Under the edge of a robot's travelling carriage, a pinion runs along a rack. Fingers and dropped objects must be kept away from it on the aisle side and from below. Heights are from the carriage plate's top; depths run inward from its edge.

- Edge face: upright, from 1 to 21 mm down. The plate's underside is 25 mm down.
- Threads in the edge: two M5, 13 mm down, 75 mm either side of the pinion's axis.
- Pinion: 64 mm across, axis 70 mm in, from 42 to 65 mm down. Its end screw reaches 73 mm down.
- Rack: from 43 to 67 mm down, its teeth 98 mm in and its back 122 mm in.
- Fixed bed bar under the rack: its near side is 99 mm in. Beams lie 81 mm down, further in.
- Load: 50 N from a hand or boot at any free edge, without touching the pinion.
- 200 a year, removable for setting the gears.

The aisle side, the underside and both ends need closing. The guard closes them all: it is an L of 1.9 mm DC01 with four flaps folded up from its lower leg, and powder-coated.

The upright leg hangs on the carriage's edge by two M5 screws. The lower leg runs inward at 78 mm down. That leaves 4 mm under the pinion's end screw. It ends 94 mm in, which closes the space as far as possible and still passes the fixed bar with 5 mm to spare.

It is 196 mm long, so 66 mm of sheet lie beyond the teeth at each end. An open end would be a hazard: it leaves a hole 52 mm high between carriage and lower leg, through which a hand from the aisle reaches the teeth. ISO 13857 asks for 850 mm behind a hole of that size, not 66. So a cheek closes each end, up to 28 mm down. The rack does not stand in its way, since it passes 98 mm in, beyond the guard.

Cheeks alone would leave a slot 18 mm high over the rack, and ISO 13857 asks for 120 mm behind that. So a wall as high as the cheek runs from each end along the lower leg's inner edge, 4 mm from the rack. It stops 6 mm from the gearbox's neck, which is 90 mm across and reaches 38 mm down, 5 mm above the rack. No gap that is left is wider than 6 mm. ISO 13857 asks for 10 mm behind such a gap, and the pinion's teeth lie at least 12 mm behind each.

At the lower leg's free edge, 50 N gives 50 × 95 / (196 × 1.9² / 6) = 40 MPa at the bend. The edge moves about 2 mm, and less under the pinion, so the 4 mm gap is not used up. At the top of a wall, the narrowest flap, 50 N gives 50 × 50 / (47.5 × 1.9² / 6) = 87 MPa at its fold, and DC01 yields at 140 MPa or more. Two screws free the whole guard when the mesh has to be set. Lowered by 12 mm, it draws out under the gearbox's neck.

CAD program (OpenSCAD, mm):

```openscad
// Pinion guard, in its place on the carriage: z = 0 is the plate's top, y = 318 its edge face, and depths run toward -y.

$fn = 96;
eps = 0.01;

CLEAR_5 = 5.5;  // ISO 273
SHEET = 1.9;
PINION_AT = [293, 248];
CARRIAGE_Y = [-172, 318];
PINION_GUARD_X = [PINION_AT.x - 98, PINION_AT.x + 98];
PINION_GUARD_BOLTS = [for (x = [-75, 75]) [PINION_AT.x + x, -13]];
PINION_GUARD_TOP = -3;
PINION_GUARD_BOTTOM = -78 - SHEET / 2;
PINION_GUARD_FRONT = 224;
// Four flaps are folded up from the lower leg: a cheek closes each end, and a wall beside the rack closes the slot over it, as far as the gearbox's neck, 90 across
FLAP_TOP = -28;
FLAP_FOOT = 4;
WALL_END = PINION_AT.x - 45.5;
CHEEK_Y = [229, 314];
// The leg is cut back to the flaps' folds, and 2 further where a fold ends beside flat sheet or the upright leg
FLAP_ROOMS = [  // corner and size, at the low x end
    [[194, 223], [5, 93]],
    [[194, 223], [55.5, 5]]];

function arc(r, centre, start, end, steps = $fn / 4) =
    [for (k = [0:steps]) let (a = start + (end - start) * k / steps)
        [centre + r * cos(a), centre + r * sin(a)]];

// Sheet bent to an L with its outer corner at the origin, with an inside radius of one thickness.
module folded(foot, height) {
    polygon(concat(
        [[0, height]],
        arc(2 * SHEET, 2 * SHEET, 180, 270),
        [[foot, 0], [foot, SHEET]],
        arc(SHEET, 2 * SHEET, 270, 180),
        [[SHEET, height]]));
}

// A flap folded up from the lower leg; its foot runs into the leg.
module flap(length) {
    linear_extrude(length)
        folded(FLAP_FOOT + eps, FLAP_TOP - PINION_GUARD_BOTTOM);
}

module both_ends() {
    children();
    translate([2 * PINION_AT.x, 0, 0]) mirror([1, 0, 0]) children();
}

module sheet() {
    back = CARRIAGE_Y[1] + SHEET;
    translate([PINION_GUARD_X[0], back, PINION_GUARD_BOTTOM])
        rotate([90, 0, 90])
            linear_extrude(PINION_GUARD_X[1] - PINION_GUARD_X[0])
                mirror([1, 0])
                    folded(back - PINION_GUARD_FRONT, PINION_GUARD_TOP - PINION_GUARD_BOTTOM);
}

module screws() {
    for (at = PINION_GUARD_BOLTS)
        translate([at[0], CARRIAGE_Y[1] + SHEET + eps, at[1]])
            rotate([90, 0, 0])
                cylinder(d = CLEAR_5, h = SHEET + 2 * eps);
}

module room_for_the_folds() {
    for (room = FLAP_ROOMS)
        translate([room[0][0], room[0][1], -80])
            cube([room[1][0], room[1][1], 4]);
}

difference() {
    sheet();
    screws();
    both_ends() room_for_the_folds();
}

both_ends() {
    // cheek
    translate([PINION_GUARD_X[0], CHEEK_Y[1], PINION_GUARD_BOTTOM])
        rotate([90, 0, 0])
            flap(CHEEK_Y[1] - CHEEK_Y[0]);
    // wall beside the rack
    translate([PINION_GUARD_X[0] + 5, PINION_GUARD_FRONT, PINION_GUARD_BOTTOM])
        rotate([90, 0, 90])
            flap(WALL_END - PINION_GUARD_X[0] - 5);
}
```
